This part holds a filter fan in a cabinet wall; 100,000 a year. Datum: centre of the cut-out on the sheet's outer face, x right, y up, z outward.

- Cut-out 224 x 224 mm, sheet 1 to 4 mm in 0.5 mm gauges; pushed in from outside, no other holes. It seals with 4 mm foam, squeezed by about a third.
- Mat 221 x 221 x 17 mm, its back at z = -14.
- Fan, under 1.5 kg, seats at z = -36. Its 2.5 mm flange has keyholes on a 180 mm circle (9 mm entry, 4 mm slot, 7° twist), ending at 56.5° and every 90°. Its edge lies at x = 86, y = 48 to 74. Ramps thicken it to 2.75 mm at the slots' ends, and a groove in its seating face, 159.6 to 163.4 mm across and 1.7 mm deep, takes a centring lip. A 7.6 N m torque must not unlock it; a thumb must.
- Grille forks, 4 mm wide with 7.7 mm slots, turn about y = -116.5, z = 9.5, from x = ±119.1. Open 70°, the grille's lower edge, 11 mm past the pins, rests on this part and loads each side with 333 N.
- Latch hook, 20 mm wide, catches at y = 105, z = 8.
- Indoors, 50 °C, V0.

The sheet, mat, fan and grille all meet here, so one moulding in ABS V0 replaces several joints. The air is at 50 °C at most, which ABS stands.

A 223.4 mm tray fills the hole and carries the weight on the cut edge. Seven gauges need seven stops: each of eight clips has two 11 mm tongues, one stepped for whole millimetres and one for the halves, so eight tongues bear on any sheet. A shoulder holds the foam at 2.5 mm.

Four studs with 7.4 mm heads take the fan. Windows beside their 3.6 mm necks let the mould form the heads' undersides. A 2 mm high pawl on a 14 x 2 mm tongue locks the twist. It sits 63 mm off the axis, so 7.6 N m puts 120 N on it, about 30 MPa with bending.

The hinge pins are 7.5 mm thick and solid at the root, where 333 N at 2.3 mm gives about 18 MPa. Slides free the clips, catch and pins.

The part in CadQuery (millimetres):

```python
"""Frame."""

import cadquery as cq
from math import cos, radians, sin, tan

FACE, FRONT = 255, 25
CUTOUT = 224
WALL, PLATE, PLAY = 2, 2.5, 0.2
DRAFT, RIB_DRAFT = 1, 0.6
LATCH_W = 20
FLANGE = 240
SHOULDER = 227
GASKET_Z = 2.5
FLANGE_Z = GASKET_Z + PLATE
TRAY, COLLAR_Z, CATCH_Y, CATCH_Z, LEDGE_Z = CUTOUT - 0.6, 10, 106.5, 8, -14
MOUTH, SEAT, SEAT_Z, GRID_H, GRID_RINGS = 200, 186, -36, 7, (22, 44, 66)
CLIP_X, CLIP_W, CLIP_T, CLIP_PITCH, CLIP_ROOT, CLIP_END = 70, 11, 1.4, 16, -25.5, -31.5  # mounting clips
BAY_Y, BAY_W, CLIP_Y = 105.2, 2 * CLIP_PITCH + 5, TRAY / 2
BARB, STEP, SHEETS = 3.6, 0.8, {-1: (1, 2, 3, 4), 1: (1.5, 2.5, 3.5)}  # cabinet sheets that each tongue of a clip catches
SETBACKS = (0.1, 0.2, 0.4, 0.6)  # each step, inner to outer, swings so far toward the sheet while its tongue is bent in
CLIPS = [cq.Location((0, 0, 0), (0, 0, 1), turn) * cq.Location((x, 0, 0)) for turn in range(0, 360, 90) for x in (-CLIP_X, CLIP_X)]
UNHINGE = 35
OPENING = 70
PIN_D, PIN_X, PIN_Y, PIN_Z, LUG_W = 7.5, 118.8, -116.5, 9.5, 4.2  # hinge
FORK_W = 4
FORK_R = 8.3
FORK_TIP = 2
PAD_X = PIN_X - LUG_W - 1
PAD_END = [(PIN_X + FORK_W, -100), (PIN_X + FORK_W - 1, -89)]
HEEL_Z = 13.6
NOSE = 6.2
FAN_EDGE = [(92, 33), (86, 48), (86, 74)]  # half a side of the flange
BORE_R = 80
LIP = 1.5
KEY_R = 90
KEY_ANGLES = (30, 60)
TWIST = 7
STUD_ANGLE = KEY_ANGLES[1] - TWIST / 2
STUDS = [cq.Location((0, 0, 0), (0, 0, 1), STUD_ANGLE + turn) * cq.Location((KEY_R, 0, 0)) for turn in range(0, 360, 90)]
STUD_W = 4
NECK = 3.6
HEAD = 7.4
RELIEF = 0.3
TONGUE_X = 64
TONGUE_Y = 63
TONGUE_L = 33.5
TONGUE_W = 14
PAWL_H = 2
PAWL_X = FAN_EDGE[-1][0] + PLAY
SLIT = 1.2


def level(z):
    return cq.Workplane("XY", origin=(0, 0, z))


def lean(height, angle=DRAFT):
    return height * tan(radians(angle))


def copies(body, places):
    return cq.Workplane().newObject([body.val().moved(place) for place in places])


def rounded(size, radius, z):
    """A square with rounded corners, at z."""
    return cq.Sketch().rect(size, size).vertices().fillet(radius).moved(cq.Location((0, 0, z)))


def block(length, width, height, taper):
    """A drafted block that stands on the origin, or hangs from it if its height is negative."""
    shrink = 2 * lean(abs(height), taper)
    return (
        cq.Workplane()
        .rect(length, width)
        .workplane(offset=height)
        .rect(length - shrink, width - shrink)
        .loft(ruled=True)
    )


def fin(section, x, thickness, taper=RIB_DRAFT):
    """A rib with this side view, at x, drafted from the front toward the rear."""
    front = thickness / 2
    rear = front - lean(FRONT - SEAT_Z, taper)
    slab = (
        cq.Workplane("XZ")
        .polyline([(x - front, FRONT), (x + front, FRONT), (x + rear, SEAT_Z), (x - rear, SEAT_Z)])
        .close()
        .extrude(FACE, both=True)
    )
    return cq.Workplane("YZ").polyline(section).close().extrude(FACE, both=True).intersect(slab)


def bays(*ends):
    """The tray's wall steps in behind each mounting clip, and under the latch; each end is an inset and its z."""
    rooms = []
    for places, y, width in ((CLIPS, BAY_Y, BAY_W), ([cq.Location()], CATCH_Y, LATCH_W + 8)):
        outlines = []
        for inset, z in ends:
            half = width / 2 + lean(inset, 22.5)
            foot = y - inset
            outlines.append(cq.Wire.makePolygon(
                [(-half, foot, z), (half, foot, z), (half + 10, foot + 10, z), (-half - 10, foot + 10, z)], close=True
            ))
        room = cq.Solid.makeLoft(outlines, True)
        rooms += [room.moved(place) for place in places]
    return cq.Workplane().newObject(rooms)


def tray(inset, z0, z1):
    """The tray's outline, drafted from z0 to z1; it fills the standard 224 x 224 cut-out."""
    ends = [(inset, z0), (inset + lean(abs(z1 - z0), RIB_DRAFT), z1)]
    return (
        cq.Workplane()
        .placeSketch(*[rounded(TRAY - 2 * step, 5 - step, z) for step, z in ends])
        .loft(ruled=True)
        .cut(bays(*ends))
    )


def duct(grow):
    """The fan carrier tapers from the mat's ledge to the fan's seat, and stands out at the lock."""
    floor = SEAT_Z + WALL - grow
    length = TONGUE_L + SLIT + 0.5 + 0.9 * grow
    width = TONGUE_W + 2 * SLIT + 1 + 2 * grow
    lock = block(length, width, LEDGE_Z - SEAT_Z - WALL, -RIB_DRAFT)
    return (
        cq.Workplane()
        .placeSketch(
            rounded(MOUTH + 1.5 * grow, 8 + 0.75 * grow, LEDGE_Z - grow),
            rounded(SEAT + 1.5 * grow, 30 + 0.75 * grow, floor),
        )
        .loft(ruled=True)
        .union(lock.translate((TONGUE_X + length / 2, TONGUE_Y, floor)))
    )


def clip_back(z):
    """The point at z on a clip's inner face, which is drafted toward the rear."""
    return CLIP_Y - CLIP_T - lean(z - CLIP_ROOT, RIB_DRAFT), z


def mounting_clip():
    """Two tongues stand on a bar between three ribs, and prop the cabinet's sheet end-on with their stepped barbs."""
    clip = (
        cq.Workplane("YZ")
        .polyline([clip_back(CLIP_ROOT), clip_back(CLIP_END), (CLIP_Y, CLIP_END), (CLIP_Y, CLIP_ROOT)])
        .close()
        .extrude(CLIP_PITCH, both=True)
    )
    for side, sheets in SHEETS.items():
        risers = [CLIP_Y] + [CUTOUT / 2 + BARB - STEP * k for k in reversed(range(len(sheets)))]
        stairs = []
        for k, sheet in enumerate(sheets):
            z = -sheet - PLAY - SETBACKS[k - len(sheets)]
            stairs += [(risers[k], z), (risers[k + 1], z)]
        x, back, half = side * CLIP_PITCH / 2, clip_back(GASKET_Z)[0], CLIP_W / 2
        tip = half - lean(8)
        width = (
            cq.Workplane("XY")
            .polyline([(x - half, back), (x + half, back), (x + tip, back + 8), (x - tip, back + 8)])
            .close()
            .extrude(FACE / 2, both=True)
        )
        tongue = (
            cq.Workplane("YZ")
            .polyline([
                clip_back(0), clip_back(CLIP_ROOT), (CLIP_Y, CLIP_ROOT), (CLIP_Y, LEDGE_Z),
                (risers[-1], stairs[-1][1] - 0.6), *stairs[::-1], (CLIP_Y, 0),
            ])
            .close()
            .extrude(BAY_W, both=True)
            .intersect(width)
        )
        clip = clip.union(tongue)
    # its slanted end leads the unit into the cut-out
    end = SEAT_Z + 0.4
    rib = [(BAY_Y - 1, GASKET_Z), (BAY_Y - 1, LEDGE_Z - 1), (CLIP_Y - 4.5, end), (CLIP_Y - 2.7, end), (CLIP_Y, CLIP_END), (CLIP_Y, GASKET_Z)]
    for k in (-1, 0, 1):
        clip = clip.union(fin(rib, k * CLIP_PITCH, 2.6))
    return clip


def stud_windows():
    """The steel that forms the undersides of the bayonet heads comes through these."""
    window = block(2.4, STUD_W + 1, PLATE + WALL + 1, -DRAFT)
    offset = (NECK + 2.4) / 2
    return copies(window, [stud * cq.Location((x, 0, SEAT_Z - PLATE - PLAY)) for stud in STUDS for x in (-offset, offset)])


def swung(y, z, angle):
    """Where a point of the grille, given from the hinge pin, lies when it is opened so far."""
    c, s = cos(radians(angle)), sin(radians(angle))
    return PIN_Y + y * c - z * s, PIN_Z + y * s + z * c


def pin_core():
    return cq.Solid.makeCone(
        1.6, 1.6 - lean(FORK_W / 2, 2 * DRAFT), FORK_W / 2,
        cq.Vector(PIN_X + FORK_W, PIN_Y, PIN_Z), cq.Vector(-1, 0, 0),
    )


# Flange, filter tray and fan carrier in one
grid = (
    level(SEAT_Z + 1)
    .polarArray(GRID_RINGS[0] + 50, 22.5, 360, 8)
    .rect(100, WALL + 0.2)
    .extrude(LEDGE_Z - SEAT_Z - 1, taper=RIB_DRAFT)
)
for r in GRID_RINGS:
    foot, top = WALL / 2, WALL / 2 - lean(GRID_H, 2)
    grid = grid.union(
        cq.Workplane("XZ")
        .polyline([(r - foot, LEDGE_Z - GRID_H), (r + foot, LEDGE_Z - GRID_H), (r + top, LEDGE_Z), (r - top, LEDGE_Z)])
        .close()
        .revolve(360, (0, 0, 0), (0, 1, 0))
    )

heel, cradle = HEEL_Z - PIN_Z, PIN_Y - FORK_TIP - 0.3
# hinge: a long lug with the pin; past half open the grille's heel runs round its nose, which keeps the fork on, and lands on the toe
nose = [swung(-1.2, heel - PLAY, angle) for angle in (0, UNHINGE, OPENING)]
nose += [swung(-NOSE, heel - PLAY, UNHINGE), swung(-NOSE, heel, (UNHINGE + OPENING) / 2), swung(-NOSE, heel, OPENING)]
toe_y, toe_z = nose[-1]
lug = [*nose, (toe_y, GASKET_Z), (-50, GASKET_Z), (-50, FLANGE_Z), (-100, HEEL_Z - PLAY)]
pin = cq.Workplane("YZ", origin=(PIN_X - 1, PIN_Y, PIN_Z)).circle(PIN_D / 2).extrude(FORK_W + 1)
toe = (
    cq.Workplane("YZ", origin=(PAD_X, 0, 0))
    .polyline([(toe_y, toe_z), (toe_y - lean(toe_z, 90 - OPENING), 0), (cradle, 0), (cradle, toe_z)])
    .close()
    .extrude(PIN_X + FORK_W - PAD_X)
)
pad = (
    level(0)
    .polyline([(PAD_X, cradle), (PIN_X + FORK_W, cradle), *PAD_END, (PAD_X, PAD_END[1][1])])
    .close()
    .extrude(GASKET_Z)
    .cut(cq.Workplane().placeSketch(rounded(FLANGE - 2.6, 8, 0)).extrude(GASKET_Z))
)
side_plate = (
    level(GASKET_Z)
    .polyline([(PIN_X - 1, PIN_Y + 2), (PIN_X + FORK_W, PIN_Y + 2), *PAD_END, (PIN_X - 1, PAD_END[1][1])])
    .close()
    .extrude(PLATE)
)
gusset = (
    level(GASKET_Z)
    .polyline([(PIN_X - 22, 1 - FLANGE / 2), (PIN_X - 3, PIN_Y - 5.3), (PIN_X - 3, PIN_Y)])
    .close()
    .extrude(PLATE)
)
hinge = (
    fin(lug, PIN_X - LUG_W / 2, LUG_W - 0.3, -RIB_DRAFT)
    .union(pin)
    .cut(pin_core())
    .union(toe)
    .union(pad)
    .union(side_plate)
    .union(gusset)
    .mirror("YZ", union=True)
)

# flange; its shoulder stops on the cabinet and limits the gasket's squeeze
frame = cq.Workplane().placeSketch(rounded(FLANGE, 8, GASKET_Z)).extrude(PLATE)
shoulder = (
    cq.Workplane()
    .placeSketch(rounded(SHOULDER, 3, 0))
    .extrude(GASKET_Z)
    .cut(bays((0.1, 0), (0.1, GASKET_Z)))
)
# tray, the collar before it and the fan carrier behind
frame = (
    frame.union(shoulder)
    .union(tray(0, GASKET_Z, COLLAR_Z))
    .union(tray(0, GASKET_Z, LEDGE_Z - WALL))
    .union(duct(WALL))
    .cut(tray(WALL, COLLAR_Z, LEDGE_Z))
    .cut(duct(0).cut(grid))
    .cut(level(SEAT_Z).circle(BORE_R).extrude(LEDGE_Z - GRID_H - SEAT_Z, taper=3))
    .union(hinge)
    .union(copies(mounting_clip(), CLIPS))
)
# up to half open, a slope behind each fork keeps it on its pin
foot, crest = (swung(y, -FORK_R - 0.15, UNHINGE) for y in (-2.7, 5))
for x in (PIN_X, -PIN_X - FORK_W):
    frame = frame.cut(
        cq.Workplane("YZ", origin=(x, 0, 0))
        .polyline([(cradle, foot[1]), foot, crest, (cradle, crest[1])])
        .close()
        .extrude(FORK_W)
    )
# window for the latch's hook
frame = frame.cut(
    cq.Workplane(origin=(0, CATCH_Y, FLANGE_Z))
    .box(LATCH_W + 2, 3 * WALL, CATCH_Z - FLANGE_Z, centered=(True, True, False))
)
# bayonet: a lip that centres and carries the fan, and four studs; the seat is relieved round each, so that it springs as the ramps draw tight
head = block(HEAD, STUD_W, -2 * PLATE - RELIEF, DRAFT).translate((0, 0, SEAT_Z + RELIEF))
frame = (
    frame.cut(copies(level(SEAT_Z).circle(11).extrude(RELIEF), STUDS))
    .union(level(SEAT_Z + RELIEF).circle(BORE_R + LIP).circle(BORE_R).extrude(-LIP - RELIEF))
    .union(copies(head, STUDS))
    .cut(stud_windows())
)
# lock: a square pawl on a tongue rises beside the fan's flange; a thumb on its ribbed pad frees it
tongue = cq.Workplane(origin=(TONGUE_X, TONGUE_Y, SEAT_Z)).box(TONGUE_L, TONGUE_W, WALL, centered=(False, True, False))
slit = (
    cq.Workplane(origin=(TONGUE_X, TONGUE_Y, SEAT_Z))
    .box(TONGUE_L + SLIT, TONGUE_W + 2 * SLIT, WALL, centered=(False, True, False))
    .cut(tongue)
)
pawl_l, half = TONGUE_X + TONGUE_L - PAWL_X, TONGUE_W / 2
pawl = (
    cq.Workplane(origin=(PAWL_X, TONGUE_Y, SEAT_Z))
    .polyline([(0, -half), (pawl_l, -half), (pawl_l, half), (6.3, half), (0, half - 6.3)])  # clears an ear on the fan's flange, which may point this way
    .close()
    .extrude(-PAWL_H)
    .pushPoints([(4.1, 0), (8.4, 0)])
    .rect(2.2, TONGUE_W)
    .cutBlind(-PAWL_H)
)
frame = frame.cut(slit).union(pawl)

result = frame
```
